- Turns the pull cord of a robotic thumb from its winding spool toward the thumb tip.
- Cord: braided polyethylene, 0.8 mm, up to 147 N. It bends by up to 84° round the pulley, so the axle sees 2 x 147 x sin 42° = 197 N. It runs on and off within 2° of the pulley's plane.
- Axle: fixed, hardened 2 mm pin. Datum: its centre.
- Slot in the metal carrier: 2.5 mm wide, floor 4.2 mm from the datum.
- A guard pin's surface is 3.6 mm from the datum. The cord must not slip between it and the pulley when slack.
- Slow, part-turn motion; dry room; 100 a year.

A slack cord that jumps off would jam beside the pulley, so the rim and the guard pin work together. At 6.2 mm diameter the rim stands 0.5 mm from the pin, too little for a 0.8 mm cord. The pulley is 2.3 mm wide and nearly fills its slot, which leaves only 0.1 mm on each side.

The groove is a V, 1.9 mm wide at the mouth and 0.7 mm at the floor, and 0.8 mm deep. The cord sinks to the rim, and the flanks lead it in at 2° of misalignment. The 4.6 mm root keeps the bend as gentle as that depth allows.

Brass C360 turns easily and runs on the hardened pin without a separate bush: 197 / (2 x 2.3) = 43 MPa, at low speed. The bore is 2.03 mm. After turning, tumbling removes edges that would cut the braid.

CAD program (CadQuery, mm):

```python
"""Thumb pulley."""

import cadquery as cq

RUN = 0.03
DOWEL_D = 2
PULLEY_W = 2.3
THUMB_PULLEY_D = 6.2
THUMB_PULLEY_ROOT = 4.6
THUMB_GROOVE = (0.7, 1.9)


def turned(profile):
    """A profile of radius and z, revolved about Z."""
    return cq.Workplane("XZ").polyline(profile).close().revolve(360, (0, 0, 0), (0, 1, 0))


def pulley_profile(d, root, floor, mouth):
    """A pulley's section, with its groove so wide at the floor and at the mouth."""
    half = (((DOWEL_D + RUN) / 2, PULLEY_W / 2), (d / 2, PULLEY_W / 2), (d / 2, mouth / 2), (root / 2, floor / 2))
    return tuple((r, side * z) for side in (-1, 1) for r, z in half[::-side])


THUMB_PULLEY = pulley_profile(THUMB_PULLEY_D, THUMB_PULLEY_ROOT, *THUMB_GROOVE)

result = turned(THUMB_PULLEY)
```
